A posable thumb for the left fist of a toy robot, gold like the hand. Its pivot is vertical; use that axis and the top of its bearing as datum.

The fist closes round the thumb in two halves, so the bearing is split and nothing has to be threaded through. It is bored 4.15 mm and is 4.3 mm long. Below it is a space 6.4 mm across and 2.4 mm deep, in which a 4 × 1 mm rubber ring should be squeezed by a fifth for friction, about 10 N mm.

Behind the axis the fist has a wall at 2.63 mm. Toward the outer side it has a stop wall at 3.27 mm. The thumb must open forward by 45° and then meet that wall. Shut, it lies across the front of the hand and round the fingers' inner side, which stands 12.8 mm from the axis.

Children will pull at it. 100,000 a year.

The peg with its head would normally need slides in the mould. I let the mould part on the peg's axis instead and draw the thumb fore and aft, so neck and head come out freely. It is injection-moulded ABS, sprayed gold.

The peg is 4 mm across. Its 5.8 mm head starts 5.1 mm down, which leaves 0.8 mm for the 1 mm ring. The ring is stretched over the head before the fist closes.

Turning beside a wall 2.63 mm away needs a round heel. Its radius is 2.56 mm about the axis. Next to it is a flat at 45°, 3.25 mm from the axis, which lands squarely on the stop wall when the thumb is open.

The thumb crosses the front of the hand and its end joint bends back along the fingers, starting 13.2 mm from the axis. The thick root is cored from behind, leaving 1.8 mm at the front.

The part in OpenSCAD (millimetres):

```openscad
// Left thumb. The origin is the shoulder's centre: the pivot stands at x = 0, y = -13.6, and the top of its bearing is at z = -103.2. Forward is -y, the outer side +x.

$fn = 96;

WALL = 1.8; // left in front of the cored root
LEAN = tan(1.5); // draft of the root's core
TAPER = tan(0.75); // draft of the thumb's sides
THUMB_AXIS = [0, -13.6]; // x, y
THUMB_SEAT = -103.2; // z
THUMB_RANGE = 45;
THUMB = [[0.4, -93.6], [-10, -94], [-16.8, -100], [-16.6, -102.2], [-13, THUMB_SEAT], [0.4, THUMB_SEAT]];
THUMB_TIP = [ // its end joint lies back along the fingers
    [-16.4, -17.6, -100.2], [-16.2, -17.6, -102], [-13.3, -17.6, -102.6], [-13.3, -17.6, -98],
    [-17.6, -13.6, -100.4], [-17.2, -13.6, -106], [-15.8, -13.6, -107.6],
    [-13.2, -13.6, -107.6], [-13.2, -13.6, -97.4],
    [-16.4, -4.6, -104.6], [-15.4, -4, -107.2], [-13.4, -4, -107.2], [-13.4, -4.6, -103.6],
];
THUMB_EYE = THUMB_SEAT - 4.3; // the eye's lower face
THUMB_RING = [4, 1]; // O-ring 4 x 1
THUMB_HEAD = THUMB_EYE - 0.8 * THUMB_RING[1]; // squeezes the ring by a fifth
THUMB_FRONT = -17.8;
THUMB_BACK = -11;
THUMB_PEG_D = 4;
THUMB_STOP = 3.25;

function polar(centre, radius, degrees) = centre + radius * [cos(degrees), sin(degrees)];

// The unit normal to the left of the line from a to b.
function normal(a, b) = [a[1] - b[1], b[0] - a[0]] / norm(b - a);

function area(outline, k = 0) =
    k == len(outline) ? 0
    : cross(outline[k], outline[(k + 1) % len(outline)]) / 2 + area(outline, k + 1);

// A polygon moved inward.
function inset_by(outline, distance) =
    let (count = len(outline), side = sign(area(outline)))
    [for (k = [0 : count - 1])
        let (
            p = outline[k],
            m = normal(outline[(k + count - 1) % count], p),
            n = normal(p, outline[(k + 1) % count])
        )
        p + (m + n) * side * distance / (1 + m * n)];

// The faceted solid round some points.
module gem(points) {
    hull()
        polyhedron(points, [for (k = [0 : len(points) - 3]) [k, k + 1, k + 2]]);
}

// A convex polygon (x, z) drawn from start to end along y, narrowing by draft (a slope).
module prism(outline, start, end, draft) {
    gem(concat(
        [for (p = outline) [p[0], start, p[1]]],
        [for (p = inset_by(outline, draft * abs(end - start))) [p[0], end, p[1]]]
    ));
}

module heel() {
    y = THUMB_AXIS[1];
    root = THUMB_BACK - y;
    steps = 24;
    translate([0, 0, THUMB_SEAT + 0.1])
        linear_extrude(THUMB[0][1] - THUMB_SEAT - 0.3)
            polygon(concat(
                [[-1, y + root - 0.2]],
                [for (k = [0 : steps]) polar(THUMB_AXIS, root - 0.04, 90 - 90 * k / steps)],
                [
                    polar(THUMB_AXIS, THUMB_STOP, -THUMB_RANGE),
                    [THUMB[0][0] + 0.1, THUMB_FRONT + 0.1],
                    [-1, THUMB_FRONT + 0.1],
                ]
            ));
}

module peg() {
    translate(THUMB_AXIS)
        rotate_extrude()
            polygon([
                [0, THUMB_SEAT + 1],
                [THUMB_PEG_D / 2, THUMB_SEAT + 1],
                [THUMB_PEG_D / 2, THUMB_HEAD],
                [(THUMB_PEG_D + 1.8) / 2, THUMB_HEAD],
                [(THUMB_PEG_D + 1.4) / 2, THUMB_HEAD - 1.3],
                [0, THUMB_HEAD - 1.3],
            ]);
}

module left_thumb() {
    difference() {
        union() {
            prism(THUMB, THUMB_AXIS[1], THUMB_FRONT, TAPER);
            prism(THUMB, THUMB_AXIS[1], THUMB_BACK, TAPER);
            gem(THUMB_TIP);
            heel();
            peg();
        }
        prism(
            [[-0.4, -95.4], [-9, -95.6], [-12, -98.4], [-12, -101.6], [-0.4, -101.6]],
            THUMB_BACK + 1, THUMB_FRONT + WALL, LEAN
        );
    }
}

left_thumb();
```
